The top of a robot's camera mast needs a housing for four small cameras and a distance sensor, all already fixed to a 30 mm square post. Heights are from the mast's top, and the post ends at 98 mm. Cameras look forward at 58 mm, to both sides at 82 mm, and upward. The distance sensor looks to the shelf side at 28 mm. Each stands up to 19 mm out from the post and looks through a round window 22 mm across and 1.5 mm thick. The post's rear face has four M4 threads 14 mm apart, at 22 and 60 mm. Keep within 140 mm of height and over the mast's top, which reaches 70 mm toward the shelf, 85 mm the other way and 95 mm to front and rear. A hand may pull it with 90 N. We build 150 a year, for indoor use.

At 150 a year a small housing with windows on five spots is cheaper to print than to mould, so it is PETG with 3 mm walls. It measures 76 x 80 mm and is 119.5 mm high, which leaves the cameras clear of the walls.

It prints standing on its top. The roof lies on the bed and the cavity opens upward, so neither needs support. The roof window's 3 mm ledge hangs free over its recess and may print a little rough. On the shelf side both windows sit on cones that stand out 9 mm. Their flanks lean about 42° from upright, which also prints freely.

Each window lies flush in a recess 22.4 mm wide and 1.5 mm deep, over a 16 mm hole, which leaves a ledge for the glue.

A solid pad, 26 mm wide, fills the space between the post and the rear wall. The four M4 screws press it against the post, so a pull on the head loads a thick block and not the wall. Their heads sink 3 mm deep.

The part in CadQuery (millimetres):

```python
"""Head. Here z is the height over the floor, and the mast's top is at 1880. The post's axis is at x = 225, y = 0; the shelf is toward +x, the front toward -y."""

import cadquery as cq

HEIGHT = 2000
WALL = 3
MAST_Z1 = 1880
HEAD_X, HEAD_W, HEAD_L, HEAD_R, HEAD_BOSS = 225, 76, 80, 8, 9
HEAD_WINDOW_D, HEAD_WINDOW_T = 22, 1.5
HEAD_POST, HEAD_EYE_Z = 30, (1938, 1962)
HEAD_RANGER_Z = 1908
CLEAR = {3: 3.4, 4: 4.5, 5: 5.5, 6: 6.6, 8: 9, 10: 11}
BOTH = (-1, 1)

w, l = HEAD_W / 2, HEAD_L / 2
HEAD_SCREWS = [(z, sx * 7) for sx in BOTH for z in (1902, 1940)]
# each window's centre on the outside, the way it looks, and the depth of its hole
HEAD_WINDOWS = [
    ((HEAD_X, -l, HEAD_EYE_Z[0]), (0, -1, 0), WALL + 1),
    ((HEAD_X - w, 0, HEAD_EYE_Z[1]), (-1, 0, 0), WALL + 1),
    ((HEAD_X + w + HEAD_BOSS, 0, HEAD_EYE_Z[1]), (1, 0, 0), WALL + 1 + HEAD_BOSS),
    ((HEAD_X, 0, HEIGHT), (0, 0, 1), WALL + 1),
    ((HEAD_X + w + HEAD_BOSS, 0, HEAD_RANGER_Z), (1, 0, 0), WALL + 1 + HEAD_BOSS),
]

part = (
    cq.Workplane("XY", origin=(HEAD_X, 0, MAST_Z1 + 0.5))
    .box(HEAD_W, HEAD_L, HEIGHT - MAST_Z1 - 0.5, centered=(True, True, False))
    .edges("|Z").fillet(HEAD_R)
    .faces(">Z").edges().chamfer(2)
)

for z in (HEAD_EYE_Z[1], HEAD_RANGER_Z):
    boss = cq.Solid.makeCone(14 + HEAD_BOSS + 1, 14, HEAD_BOSS, cq.Vector(HEAD_X + w, 0, z), cq.Vector(1, 0, 0))
    part = part.union(cq.Workplane(obj=boss))

cavity = (
    cq.Workplane("XY", origin=(HEAD_X, 0, MAST_Z1))
    .box(2 * (w - WALL), 2 * (l - WALL), HEIGHT - MAST_Z1 - WALL, centered=(True, True, False))
    .edges("|Z").fillet(HEAD_R - WALL)
)
part = part.cut(cavity)

# the pad that is screwed to the post
pad = (
    cq.Workplane("XY", origin=(HEAD_X, HEAD_POST / 2, MAST_Z1 + 10))
    .box(26, l - 1 - HEAD_POST / 2, HEIGHT - 1 - (MAST_Z1 + 10), centered=(True, False, False))
)
part = part.union(pad)

for at, way, depth in HEAD_WINDOWS:
    part = (
        part.copyWorkplane(cq.Workplane(cq.Plane(origin=at, normal=way)))
        .pushPoints([(0, 0)])
        .cboreHole(HEAD_WINDOW_D - 6, HEAD_WINDOW_D + 0.4, HEAD_WINDOW_T, depth)
    )

part = (
    part.copyWorkplane(cq.Workplane("ZX", origin=(HEAD_X, l, 0)))
    .pushPoints(HEAD_SCREWS)
    .cboreHole(CLEAR[4], 8.5, 3, l)
)

result = part
```
